- Holds one side of a small camera at the nose of a quadcopter and lets the pilot set its tilt.
- Datum: axis of an upright round post, 5 mm across.
- The camera's side face is 3.5 mm inboard of that axis. Its pivot is 8.5 mm behind the axis.
- Pivot: an M2 x 5 screw with a washer 5 mm wide and 0.3 thick. The camera's thread is 4 mm deep.
- Friction at the pivot keeps the angle. The camera weighs 6 g and sees 8 g in turns.
- The post is plain, and the height on it is set at assembly.
- The camera has a post on each side, as mirror images.
- 300 a year, outdoors, with steady vibration.

At 8 g the camera pulls with less than 0.5 N, so a light clip is enough. The part is a sleeve round the post with a flat ear beside the camera.

The sleeve is 6.8 mm across and 7.4 high, with a 4.7 mm bore and a 1 mm slit, so it springs on to the post. I hold the bore between 4.65 and 4.86 mm; even the widest still grips. No screw is needed there, and the height can be adjusted.

The ear is 1.6 mm thick. With the washer, the screw then enters the camera by 3.1 mm of its 4, so it clamps before it bottoms. The ear's end is rounded about the pivot.

Top and bottom are alike, so turning the piece over makes the other side. I print it in PA12 powder with the bore upright: sleeve and ear then share their layers, and bending doesn't peel them apart.

The model, in build123d:

```python
"""Camera mount. A thin slit sleeve that springs on to a front post, with an ear that the pivot screw clamps to the camera; turned over, it serves the other side."""

from build123d import *

M2 = 2
PRINT_PLAY = 0.2  # a side, between a print and what it slides over
SPRING_FIT, SLIT = 0.3, 1  # the bore is this much under the post; the slit lets the sleeve spring open to grip it
POST_D = 5
NOSE_POST = (13, -64)
CAMERA_W = 19
CAMERA_Y = -55.5
MOUNT_D, MOUNT_H, MOUNT_EAR = 6.8, 7.4, 1.6

reach = CAMERA_Y - NOSE_POST[1]
inner = CAMERA_W / 2 - NOSE_POST[0]
with BuildPart() as mount:
    Cylinder(MOUNT_D / 2, MOUNT_H)
    with BuildSketch(Plane.YZ.offset(inner)):
        with Locations(((reach + MOUNT_H / 2) / 2, 0)):
            Rectangle(reach + MOUNT_H / 2, MOUNT_H)
        with Locations((reach, 0)):
            Circle(M2 / 2 + PRINT_PLAY, mode=Mode.SUBTRACT)
    extrude(amount=MOUNT_EAR)
    fillet(mount.edges().filter_by(Axis.X).group_by(Axis.Y)[-1], MOUNT_H / 2 - 0.1)
    with BuildSketch():
        Circle((POST_D - SPRING_FIT) / 2)
        Rectangle(POST_D, SLIT, rotation=60, align=(Align.MIN, Align.CENTER))
    extrude(amount=MOUNT_H, both=True, mode=Mode.SUBTRACT)

result = mount.part
```
